At the top of a robot's elbow crank, a tie rod's eye turns on this part between two aluminium cheeks, and loads it with up to 5 kN. From the eye's middle, the cheeks reach from 14 to 25 mm on each side and are bored 26 mm in line; the eye's two ball bearings have a 20 mm bore and measure 25.8 mm over their inner rings, or up to 0.24 mm less, and must be clamped together whatever they measure. In the far cheek's bore slides a retainer that bears on the inner ring, is bored 20 mm for the pin's end, and has to be drawn toward the pin; 300 pins are needed a year.

If the pin were fast to both cheeks, tightening it would bend them or leave the bearings loose. So it is fast to one cheek only, and clamps the rings against its own step.

I turn it from heat-treated 42CrMo4 bar in one piece with its flange, which is 54 mm across and 4 mm thick. Four countersunk M4 screws on a 42 mm circle hold the flange to the near cheek. A 26 mm seat fills that cheek's bore and ends in the step that meets the first inner ring.

The 20 mm journal is 0.01 mm under size, so it goes through the rings by hand. It ends 17 mm past the middle, about 4 mm inside the retainer, and is tapped M6 for the screw that draws the retainer in.

Half of 5 kN at a lever of about 12.5 mm bends the journal with some 40 MPa.

The model, in FreeCAD:

```python
"""Tie pin."""

import math
import FreeCAD as App
import Part
from FreeCAD import Vector

LEAD = 0.5  # lead-in chamfer
SLIP = 0.03  # off the diameter of a pilot or spigot
JOURNAL = 0.01  # off the diameter of a pin, which is pushed through its inner rings by hand
PITCH = {3: 0.5, 4: 0.7, 5: 0.8, 6: 1.0, 8: 1.25, 10: 1.5, 12: 1.75}
TAP_DRILL = {3: 2.5, 4: 3.3, 5: 4.2, 6: 5, 8: 6.8, 10: 8.5, 12: 10.2}
CLEARANCE = {3: 3.4, 4: 4.5, 5: 5.5, 6: 6.6, 8: 9, 10: 11, 12: 13.5}
SUNK_HEAD = 2.24  # ISO 10642, times the thread
TIE_BEARING = (20, 27, 42, 12)  # 6004-2RS
TIE_SLEEVE = 26
RING_DRAW = 0.1  # of each inner ring past its outer ring: 0.075 takes up the play, 0.025 presses
HORN_HALF = 25
THIN_CAP = 4
TIE_CAP_D, TIE_CAP_CIRCLE, TIE_CAP_TURN = 54, 42, 15
TIE_PIN_END = 17
TIE_EYE_WIDTH = 26
Z = Vector(0, 0, 1)


def circle_of(diameter, count, start, z):
    angles = [math.radians(start + 360 * k / count) for k in range(count)]
    return [Vector(diameter / 2 * math.cos(a), diameter / 2 * math.sin(a), z) for a in angles]


def ring_face(width):
    """From the middle of an eye to the outer face of a preloaded inner ring."""
    return width / 2 - RING_DRAW


def countersunk_hole(size, point, out, depth):
    """out points out of the mouth."""
    core, rim = CLEARANCE[size] / 2, SUNK_HEAD * size / 2
    hole = Part.makeCylinder(core, depth, point, -out)
    return hole.fuse(Part.makeCone(rim, core, rim - core, point, -out))


def tapped_hole(size, point, out, depth):
    """A blind thread, with its drill running on below it. out points out of the mouth."""
    thread = Part.makeCylinder(size / 2, depth, point, -out)
    return thread.fuse(Part.makeCylinder(TAP_DRILL[size] / 2, depth + 3 * PITCH[size], point, -out))


TIE_PIN_SCREWS = [countersunk_hole(4, p, -Z, THIN_CAP) for p in circle_of(TIE_CAP_CIRCLE, 4, TIE_CAP_TURN, -HORN_HALF - THIN_CAP)]
TIE_PIN_THREAD = tapped_hole(6, Vector(0, 0, TIE_PIN_END), Z, 15)


def section(*points):
    """Half the section of a round piece, from its corners (radius, height)."""
    corners = [Vector(r, 0, z) for r, z in points]
    return Part.Face(Part.makePolygon(corners + corners[:1]))


def flanged_pin_section(diameter, cheek, sleeve, bearing, width, end):
    """From its free end to the outer face of its flange, which is screwed to one cheek."""
    rim, seat, journal = diameter / 2, (sleeve - SLIP) / 2, (bearing[0] - JOURNAL) / 2
    face, ring = -cheek - THIN_CAP, -ring_face(width)
    return [(journal - 2 * LEAD, end), (journal, end - 2 * LEAD), (journal, ring), (seat - LEAD, ring), (seat, ring - LEAD), (seat, -cheek), (rim, -cheek), (rim, face + LEAD),
            (rim - LEAD, face), (0, face)]


def tie_pin_section():
    return [(0, TIE_PIN_END), *flanged_pin_section(TIE_CAP_D, HORN_HALF, TIE_SLEEVE, TIE_BEARING, TIE_EYE_WIDTH, TIE_PIN_END)]


def make_turned(points, *holes):
    piece = section(*points).revolve(Vector(0, 0, 0), Z, 360)
    for hole in holes:
        piece = piece.cut(hole)
    return piece.removeSplitter()


result = make_turned(tie_pin_section(), *TIE_PIN_SCREWS, TIE_PIN_THREAD)
Part.show(result)
```
